A press tool's upper half runs on ball cages around four posts. When the tool is opened, a spring lifts each cage up its post, and something must keep it from coming off.

Heights are from the post's top end.
- Post: 30 mm diameter, with a 12 mm bore 41 mm deep and an M4 thread in the bore's floor.
- Cage: 30.8 mm inside, 35.2 mm outside. Its top must be caught at +25 mm, and in work runs down to -7 mm.
- A bush with a 35.985 mm bore passes over everything on the post.
- With the tool shut, the press ram's face is at +8 mm.
- Spring force on the stop: about 4 N, plus the jolt when the cage arrives.
- Film of light oil. 80 a year.

The cage has to be caught at +25 mm, but the ram comes down to +8 mm, so a fixed cap would be crushed. The stopper must sink into the post. I make it a cap on a stem: the cage lifts it, and the ram's side stays clear because the seated cap is only 3 mm high.

The cap is 35 mm across. That overlaps the cage's wall by 2.1 mm a side and still passes the bush. The stem is 11.8 mm in the 12 mm bore and 40 mm long, which leaves 15 mm guided at full height.

A bought 5 x 30 shoulder screw in the M4 thread limits the rise. Its 9 mm head runs in a 9.5 mm bore down the stem and meets a 4 mm floor with a 5.5 mm hole. At 4 N plain C45 is enough, turned from bar, tumbled and blackened against rust. The top has a shallow dish, 28 mm wide.

CAD program (build123d, mm):

```python
"""Cage stopper."""

from build123d import *

LEAD_IN, EDGE = 1, 0.5  # chamfers on the cap's top rim and the stem's lower end
CAP_D, CAP_H, DISH_D, DISH_DEEP, CAP_BORE = 35, 3, 28, 1.5, 9.5
STEM_D = 12
STEM_L = 40
STEM_FLOOR = 4
STEM_HOLE = 5.5
STEM_PLAY = 0.2
ON_FLOOR = (Align.CENTER, Align.CENTER, Align.MIN)


def holes(places, d, z0, z1):
    with Locations(*[(x, y, min(z0, z1)) for x, y in places]):
        Cylinder(d / 2, abs(z1 - z0), align=ON_FLOOR, mode=Mode.SUBTRACT)


with BuildPart() as stopper:
    Cylinder(CAP_D / 2, CAP_H, align=ON_FLOOR)
    chamfer(stopper.edges().sort_by(Axis.Z)[-1], LEAD_IN)
    with Locations((0, 0, -STEM_L)):
        Cylinder((STEM_D - STEM_PLAY) / 2, STEM_L, align=ON_FLOOR)
    chamfer(stopper.edges().sort_by(Axis.Z)[0], EDGE)
    holes([(0, 0)], DISH_D, CAP_H - DISH_DEEP, CAP_H)
    holes([(0, 0)], CAP_BORE, STEM_FLOOR - STEM_L, CAP_H)
    Hole(STEM_HOLE / 2)

result = stopper.part
```
